- The driving gear of a crawler's fast speed: it turns with its shaft, and a smaller gear slides into mesh with it from the front.
- Shaft seat: 18.04 mm diameter, 8.3 mm long, behind a 20 mm collar. The collar's rear face is the datum.
- Mating gear: module 1, 26 teeth, 20° pressure angle, 7 mm wide, 31.5 mm from this axis. In mesh it stands at 0 to 7 mm. The rear ends of its teeth are pointed by 60° vees, 2.6 mm deep.
- It enters at 3 mm/s while the motor creeps, so teeth may meet end to end.
- Torque: 5.9 N m.
- Housing: end wall at 8.5 mm, side wall 21 mm from the axis.
- The robot's other gear of this kind turns beside it, also at 0 to 7 mm, on a parallel axis 40 mm away.
- Packed in grease.
- Yearly need: 240, two in each robot.

Module and centre distance leave one tooth count: 2 × 31.5 − 26 = 37. The tips are then 39 mm across and clear the housing by 1.5 mm and the tips of the gear beside it by 1 mm.

Teeth that meet end to end need a hard skin on a tough core, so the gear is 16MnCr5: turned, hobbed, case hardened, and ground in its 18 mm bore. The bore presses onto the seat with 0.04 mm of interference, and the gear stops against the collar.

The front ends of the teeth are pointed. A 60° vee is cut into each gap, 2.6 mm deep, and leaves an edge about 0.1 mm wide at the pitch circle, so a meeting tooth, pointed likewise, slides off to one side. This costs each flank about 1.2 mm of its 7 mm width. The mate loses as much at its rear end, so about 4.5 mm remain. The tooth force is 5,900 / 18.5 = 319 N, about 190 MPa at the root.

The model, in CadQuery:

```python
"""High wheel. z runs to the rear along the shaft's axis; the collar's rear face, the brief's datum, is at z = 279."""

from math import acos, cos, pi, radians, sin, tan
import cadquery as cq

LEAD = 0.5  # lead-in of bores and shaft ends
BACKLASH = 0.06  # in modules
BOX_MODULE, LARGE_TEETH, BOX_FACE = 1, 37, 7
TOOTH_VEE, TOOTH_VEE_HALF = 60, 1.52  # the vee in each gap that points the teeth's ends
SHIFT = 2 * (BOX_FACE + 1)
SLIDING_FROM = 263
HIGH_Y = SLIDING_FROM + SHIFT
WHEEL_SEAT_D = 18


def half_tooth(module, teeth, radius, backlash):
    """Half the angle that an involute tooth takes at that radius."""
    involute, base = lambda a: tan(a) - a, module * teeth / 2 * cos(radians(20))
    return (pi / 2 - backlash / module) / teeth + involute(radians(20)) - involute(acos(min(base / radius, 1)))


def polar(r, a):
    return r * cos(a), r * sin(a)


def spur_gear(module, teeth, bore, z0, z1):
    """An involute spur gear with a tooth on +x and a chamfered bore, between z0 and z1."""
    pitch = module * teeth / 2
    tip, root, foot = pitch + module, pitch - 1.25 * module, pitch - 0.75 * module
    at_tip, at_pitch, at_foot = [half_tooth(module, teeth, r, BACKLASH * module) for r in (tip, pitch, foot)]
    profile = cq.Workplane("XY", origin=(0, 0, z0)).moveTo(*polar(foot, -at_foot))
    for k in range(teeth):
        a = 2 * pi * k / teeth
        profile = (
            profile.threePointArc(polar(pitch, a - at_pitch), polar(tip, a - at_tip))
            .lineTo(*polar(tip, a + at_tip))
            .threePointArc(polar(pitch, a + at_pitch), polar(foot, a + at_foot))
            .threePointArc(polar(root, a + pi / teeth), polar(foot, a + 2 * pi / teeth - at_foot))
        )
    r = bore / 2
    seat = (
        cq.Workplane("XZ")
        .polyline([(0, z0), (r + LEAD, z0), (r, z0 + LEAD), (r, z1 - LEAD), (r + LEAD, z1), (0, z1)])
        .close()
        .revolve(360, (0, 0), (0, 1))
    )
    return profile.close().extrude(z1 - z0).cut(seat)


VEE_DEPTH = TOOTH_VEE_HALF / tan(radians(TOOTH_VEE / 2))


def vee_end(teeth):
    """The radius at which the vees end."""
    return BOX_MODULE * (teeth / 2 - 1)


teeth = LARGE_TEETH
z0 = HIGH_Y

half, depth = 1.1 * TOOTH_VEE_HALF, 1.1 * VEE_DEPTH
tip = z0 + VEE_DEPTH
over = tip - depth
vee = (
    cq.Workplane("YZ", origin=(vee_end(teeth), 0, 0))
    .polyline([(0, tip), (half, over), (-half, over)])
    .close()
    .extrude(3 * BOX_MODULE)
)
vee_cone = (
    cq.Workplane("XZ", origin=(vee_end(teeth), 0, 0))
    .polyline([(0, tip), (half, over), (0, over)])
    .close()
    .revolve(360, (0, 0), (0, 1))
)
vee = vee.union(vee_cone)

gear = spur_gear(BOX_MODULE, teeth, WHEEL_SEAT_D, z0, z0 + BOX_FACE)
for k in range(teeth):
    gear = gear.cut(vee.rotate((0, 0, 0), (0, 0, 1), (k + 0.5) * 360 / teeth), clean=False)

result = gear
```
